Design the inner support for a carrier robot's rear axle and deck hinge; 80 a year, two per machine.

- Datum: x from midway between the axles, z from the ground.
- It stands on a floor at z 121, between two cross plates whose facing sides lie at x 312 and 453.5. Beside the support the front one reaches up to z 200, the rear one to z 283.
- Axle bearing: flange 117 square at x 381, z 203, four M12 on 92 × 92, two 6 mm dowels 52 to either side in x. It is bolted to the support's outer face, and its middle lies 19 mm further out.
- The axle's end is 35 mm thick. Its retaining rings, up to 45 across, are fitted through the support.
- Hinge pin: 20 mm, at x 418, z 292.
- Loads: 5.6 kN downward from the bearing, 2 kN from the pin. In a skid turn the axle also pulls outward with about 2 kN.
- Wet and muddy surroundings. Bearing and pin must line up with a wall 127 mm further out.

The main loads run parallel to one plane and close beside it, so a flat plate will do. Welds along floor and cross plates hold it against the outward pull. I cut it by laser from 3 mm S355.

It is 141 mm long, which leaves 0.1 mm at each end for the weld. The bearing's 5.6 kN spreads over 141 × 3.04 mm at the floor, only 13 MPa. But it acts 19 + 1.5 = 20.5 mm from the plate's middle, and so bends the plate with 5,600 × 20.5 = 115 N m. On the floor weld alone that would be 115,000 / (141 × 3.04² / 6) = 530 MPa, too much for S355. The welds must therefore run up the full height of both cross plates. If the rear one, 162 mm high, took all of it and the outward pull too, its top would carry 6 × 115,000 / 162² + 2,000 / 162 = 39 N/mm. Over the 17 mm from weld nut to weld that gives roughly 39 × 17 / 2 / (3.04² / 6) = 215 MPa, below the 355 MPa at which S355 yields. The pin presses 2,000 / (20 × 3.04) = 33 MPa on its hole.

The axle hole is 48 mm, so the 45 mm rings pass. Four 14.8 mm holes take the pilots of M12 weld nuts. The plate rises to z 314, to leave metal above the pin, and falls away in front, where only the bearing's flange needs backing.

Welding would spoil the alignment with the outer wall. The hinge hole is therefore cut small and reamed afterwards, and the dowel holes are drilled in the same jig. Then the frame is painted against wet and mud, with these holes masked.

CAD program (FreeCAD, mm):

```python
"""Bearing carrier, drawn flat: x is the brief's x, y is its z, and the plate's middle lies on z = 0.
The hinge and dowel holes are drawn as finished after welding; don't laser them to this size."""

import math
import FreeCAD as App
import Part
from FreeCAD import Vector

PLATE = 3.04
SEAM = 0.1
WELD_HOLE = {6: 8, 8: 10.5, 12: 14.8}
SIDES = (-1, 1)  # to either side of a middle
TYRE_R = 203
AXLE_X, AXLE_Z = 381, TYRE_R
TUB_Z = 118
FLOOR_Z = TUB_Z + PLATE
CROSS_X = (-455, -310.5, 310.5, 455)
CARRIER_TOP = 314
CARRIER_HOLE = 48
UCF_SIDE = 117
UCF_BOLTS = 92
DOWEL_D = 6
DOWEL_X = 52
HINGE_X, HINGE_Z = 418, 292
HINGE_D = 20


def outline(points):
    """A polygon; a third number rounds that corner."""
    corners = [Vector(p[0], p[1], -PLATE / 2) for p in points]
    ends = []
    for k, (point, corner) in enumerate(zip(points, corners)):
        if len(point) == 2:
            ends.append((corner, None, corner))
            continue
        back = (corners[k - 1] - corner).normalize()
        on = (corners[(k + 1) % len(corners)] - corner).normalize()
        half, r = back.getAngle(on) / 2, point[2]
        start = corner + back * (r / math.tan(half))
        middle = corner + (back + on).normalize() * (r / math.sin(half) - r)
        end = corner + on * (r / math.tan(half))
        ends.append((start, middle, end))
    edges = []
    for a, b in zip(ends, ends[1:] + ends[:1]):
        if a[1] is not None:
            edges.append(Part.Arc(*a).toShape())
        edges.append(Part.LineSegment(a[2], b[0]).toShape())
    return Part.Face(Part.Wire(edges))


def holes(places, d):
    return [Part.makeCylinder(d / 2, PLATE + 2, Vector(x, y, -PLATE / 2 - 1)) for x, y in places]


def grid(x, y, dx, dy):
    return [(x + i * dx / 2, y + k * dy / 2) for i in SIDES for k in SIDES]


x0, x1 = CROSS_X[2] + PLATE / 2 + SEAM, CROSS_X[3] - PLATE / 2 - SEAM
carrier = outline([
    (x0, FLOOR_Z),
    (x1, FLOOR_Z),
    (x1, CARRIER_TOP, 25),
    (HINGE_X - 20, CARRIER_TOP, 25),
    (x0, AXLE_Z + UCF_SIDE / 2 + 3, 15),
]).extrude(Vector(0, 0, PLATE))
carrier = carrier.cut(
    holes([(AXLE_X, AXLE_Z)], CARRIER_HOLE)
    + holes(grid(AXLE_X, AXLE_Z, UCF_BOLTS, UCF_BOLTS), WELD_HOLE[12])
    + holes([(AXLE_X + k * DOWEL_X, AXLE_Z) for k in SIDES], DOWEL_D)
    + holes([(HINGE_X, HINGE_Z)], HINGE_D)
)

result = carrier
Part.show(result)
```
